People kick the plastic side skirts of our robot, and the skirt's lower edge must not be pushed into the drive wheel. This stay backs the skirt from inside. Allow for 300 N at one stay.

Positions: x from the machine's middle plane, z from the floor.

- It stands on the frame's steel wall at x = 96, one ahead of the wheel and one behind.
- The skirt's inner face leans outward going up: x = 259.7 at z = 73, and 263.2 at z = 82.
- The skirt's bottom lip turns inward to x = 248, with its upper face at z = 70. The skirt is put on from the side.
- A moving steel plate, between x = 152 and 160, comes down to z = 80 over the front stay.
- Keep 50 mm of ground clearance.

Four per robot, 1,600 a year.

The load lies in one plane, so a flat plate on edge is enough: 3 mm S235, cut by laser and welded to the frame wall.

The arm runs from z = 55 to 72. That keeps the ground clearance and leaves 8 mm under the moving plate. Past that plate it steps up to a nose between 73 and 82, which reaches over the skirt's lip. The skirt can still slide on from the side.

The nose is cut at the skirt's own slope and ends 1 mm behind it. The skirt is free in normal use and is caught early in a kick.

Because the face slopes, a 300 N kick also lifts the nose with about 116 N. At the wall that makes 23 N m, or roughly 165 MPa in the 17 x 3 mm section, below the steel's 235 MPa.

The model, in build123d:

```python
"""Skirt stay. Stands out from the tub's wall, and takes a kick on the side skirt before this can reach the wheel. x is outward, y up."""

import math
from build123d import *

WIDTH = 580
SKIN = 3
SIDE_DEPTH = 42
SIDE_RIM = WIDTH / 2 - SIDE_DEPTH
SIDE_SECTION = [(-30, 50), (6, 50), (SIDE_DEPTH, 143, 20), (SIDE_DEPTH, 212), (-30, 212)]
STAY_Z = (55, 72)
STAY_TIP = (73, 82)
STAY_GAP = 1
THICK = 3
TUB_X = 96


def outline(corners):
    """A face through corners (x, y) or (x, y, fillet radius)."""
    spots, ends, edges = [Vector(c[:2]) for c in corners], [], []
    for k, (p, corner) in enumerate(zip(spots, corners)):
        r = corner[2] if len(corner) > 2 else 0
        a, b = (spots[k - 1] - p).normalized(), (spots[(k + 1) % len(spots)] - p).normalized()
        half = math.radians(a.get_angle(b)) / 2
        ends.append((p + a * (r / math.tan(half)), p + b * (r / math.tan(half))))
        if r:
            edges.append(Edge.make_three_point_arc(ends[k][0], p + (a + b).normalized() * (r / math.sin(half) - r), ends[k][1]))
    edges += [Edge.make_line(ends[k - 1][1], ends[k][0]) for k in range(len(ends))]
    face = Face(Wire(edges))
    return face if face.normal_at().Z > 0 else -face


(d0, z0), (d1, z1, _) = SIDE_SECTION[1:3]
lean = math.atan2(d1 - d0, z1 - z0)
tip = [(SIDE_RIM + d0 + (z - z0) * math.tan(lean) - (SKIN + STAY_GAP) / math.cos(lean), z, 2) for z in STAY_TIP]
with BuildPart() as stay:
    extrude(outline([(TUB_X, STAY_Z[0]), (SIDE_RIM - 30, STAY_Z[0], 15), (SIDE_RIM - 4, STAY_TIP[0], 8), *tip,
                     (SIDE_RIM - 22, STAY_TIP[1], 15), (SIDE_RIM - 40, STAY_Z[1], 15), (TUB_X, STAY_Z[1])]), THICK)

result = stay.part
```
